The workshop stocks M8 x 40 stainless cap screws, and the rover's wheels are to use them. They are too long for the joint as it stands, so a piece goes under each head.

1. The screw passes 21 mm of aluminium, with 9 mm holes, and then enters a thread 14 mm long.
2. Its tip must not come out behind the thread, where a dust labyrinth turns.
3. At least 12 mm of thread must be engaged.
4. Head 13 mm across; clamping force about 10 kN.
5. Towards the wheel's centre, the chamfer of a recess begins 7 mm from the screw's axis.
6. Sand, damp cleaning and repeated removal.
7. 32 a year.

The length comes first. Without a collar the screw would reach 40 - 21 = 19 mm, which is 5 mm too far. To keep 12 mm of thread the collar may be 7 mm at most. I take 6 mm: 13 mm engaged, and the tip stays 1 mm inside.

The outside is 13.5 mm, just over the head and clear of the recess. Allowing for the 9 mm hole below and the 0.3 mm edge chamfer, about 67 mm² bear on the aluminium, so 10 kN presses with roughly 150 MPa. That is acceptable on 6061-T6. The bore is 8.4 mm, so the collar stays centred on the screw.

Stainless 303 suits the screw, stands repeated tightening and turns freely. The collar is turned from bar and parted off, with both outer edges broken.

The part in CadQuery (millimetres):

```python
"""Screw collar."""

import cadquery as cq

COLLAR_H = 6


def sleeve(bore, outside, length, edge=0.3):
    return (
        cq.Workplane("XY")
        .circle(outside / 2)
        .extrude(length)
        .edges("%CIRCLE")
        .chamfer(edge)
        .faces(">Z")
        .workplane()
        .hole(bore)
    )


result = sleeve(8.4, 13.5, COLLAR_H)
```
